The lower cylinder of a pneumatic gripper needs a lid that holds 6 bar and lets air in under the piston. The gripper bolts flat to an adapter by its base or by its rear face, so nothing may stand out of either.

Sizes in mm from the centre of that base, Z into the gripper:
- Recess for the lid: 54.6 wide, 50 long and open at both ends, 6.5 deep. The rear face is at Y 25. Above the recess is an oval bore, 51 × 38, whose mouth flares by 20° a side below Z 9.15. A flat gasket round it shuts in 1,840 mm².
- Piston at its lowest: face at Z 8, and round it, within 3.1 of the bore's wall, a stepped edge at Z 9.5. Neither may touch the lid. A 10 mm screw head under it reaches down to Z 2.4.
- Four M4 screws, heads 7 wide and 2.8 high, at (±16.9, 21.25) and (±16.3, −21.4).
- Air arrives at (24, −15).
- Two 4.2 mm switch slots come through at (±3.5, −23.5).

Build 1,000 a year.

The lid carries 0.6 × 1,840 = 1,100 N inside the gasket and about 3,750 N under each screw head, but nothing slides on it and it has no threads. 6061-T6 plate is enough, milled in two set-ups and anodised.

It is 54.4 mm wide and sits 0.2 mm inside the base, so an adapter on the base never rocks on it. The recess centres the lid across, to 0.1 mm. A rim enters the bore's flared mouth and centres the lid along, to 0.19 mm. It ends at Z 9.2, which leaves the piston's edge 0.3 mm clear.

The lid's rear edge is cut back by 0.3 mm, to Y 24.7. Flush with the rear face, the lid could stand out by up to 0.19 mm with that play and rock the gripper on an adapter there.

Within the rim a dish 2 mm deep lets air reach the piston's face, and one groove leads to it from the supply hole. An 11 mm well, down to Z 2, clears the screw head by 0.4 mm.

The M4 heads seat at Z 3.2, so they end 0.4 mm inside the base. Their pockets run out through the long edges, which lets a cutter enter from the side of the plate.

CAD program (build123d, mm):

```python
"""End cover."""

import math
from build123d import *

EDGE = 0.2
LEAD_IN = 0.3
THICK = 50
RECESS_L, RECESS_H, TONGUE_GAP = 54.6, 6.5, 0.1  # the recess, and the gap on each side of the lid
COVER_SUNK, HEAD_POCKET_W, HEAD_SEAT_Z = 0.2, 7.8, 3.2
REAR_CUT = 0.3  # keeps the lid's play from bringing it out of the rear face
BORE_L = 51
BORE_W = 38
RIM_H, RIM_W, RIM_PLAY, STOP_CLEAR = 3, 2.5, 0.1, 0.3
DISH_DEPTH, AIR_GROOVE_W, HEAD_WELL_D, HEAD_WELL_Z = 2, 3.2, 11, 2
TIE_X = 16.9
TIE_Y = 21.25
TIE_HOLE = 4.3
FRONT_TIE_X, FRONT_TIE_Y = 16.3, 21.4  # the front pair is shifted to miss the air ports higher in the gripper
GALLERY_X = 24
GALLERY_Y = 15
SLOT_D, SLOT_IN = 4.2, 1.5
FRONT_SLOT_X = 3.5


def corners(x, y):
    return [(x, y), (-x, y), (-x, -y), (x, -y)]


TIES = corners(TIE_X, TIE_Y)[:2] + corners(FRONT_TIE_X, FRONT_TIE_Y)[2:]
GALLERIES = OPEN_REAR, CLOSE_REAR, CLOSE_FRONT, OPEN_FRONT = corners(GALLERY_X, GALLERY_Y)
FRONT_SLOTS = [(x, SLOT_IN - THICK / 2) for x in (FRONT_SLOT_X, -FRONT_SLOT_X)]
DOWN = (Align.CENTER, Align.CENTER, Align.MAX)


def on_base(points, z=0):
    return [Pos(x, y, z) * Rot(180, 0, 0) for x, y in points]


def bored(d, depth, lead=0.0):
    Cylinder(d / 2, depth, align=DOWN, mode=Mode.SUBTRACT)
    if lead:
        Cone(d / 2, d / 2 + lead, lead, align=DOWN, mode=Mode.SUBTRACT)


def oval(inset=0.0, z=0.0):
    with BuildSketch(Plane.XY.offset(z)) as sketch:
        SlotOverall(BORE_L - 2 * inset, BORE_W - 2 * inset)
    return sketch.sketch


def tongue(gap, z):
    """The recess in a body's base, or what lies in it with that gap."""
    with BuildSketch(Plane.XY.offset(z)) as sketch:
        Rectangle(RECESS_L - 2 * gap, THICK)
    return sketch.sketch


def air_groove_end(gallery):
    """Where the groove from a gallery has passed the rim."""
    centre = Vector((BORE_L - BORE_W) / 2, 0)
    end = centre + (Vector(gallery) - centre).normalized() * (BORE_W / 2 - RIM_W - AIR_GROOVE_W)
    return end.X, end.Y


def dish(galleries, z):
    """The hollow under a piston, with the grooves that feed it."""
    with BuildSketch(Plane.XY.offset(z)) as sketch:
        add(oval(RIM_PLAY + RIM_W))
        for gallery in galleries:
            SlotCenterPoint((Vector(gallery) + Vector(air_groove_end(gallery))) / 2, gallery, AIR_GROOVE_W)
    return sketch.sketch


with BuildPart() as cover:
    extrude(tongue(TONGUE_GAP, COVER_SUNK), RECESS_H - COVER_SUNK)
    with Locations((0, THICK / 2, RECESS_H)):
        Box(RECESS_L, 2 * REAR_CUT, 2 * RECESS_H, mode=Mode.SUBTRACT)
    chamfer(cover.faces().sort_by(Axis.Z)[0].edges(), EDGE)
    extrude(oval(RIM_PLAY, RECESS_H), RIM_H - STOP_CLEAR)
    chamfer(cover.faces().sort_by(Axis.Z)[-1].edges(), LEAD_IN)
    extrude(dish([OPEN_FRONT], RECESS_H - DISH_DEPTH), DISH_DEPTH + RIM_H, mode=Mode.SUBTRACT)
    with Locations((0, 0, RECESS_H)):
        bored(HEAD_WELL_D, RECESS_H - HEAD_WELL_Z)
    with BuildSketch():
        for x, y in TIES:
            SlotCenterPoint((x, math.copysign(THICK / 2, y)), (x, y), HEAD_POCKET_W)
    extrude(amount=HEAD_SEAT_Z, mode=Mode.SUBTRACT)
    with Locations(*on_base(TIES)):
        bored(TIE_HOLE, RECESS_H)
    with Locations(*on_base(FRONT_SLOTS)):
        bored(SLOT_D, RECESS_H)

result = cover.part
```
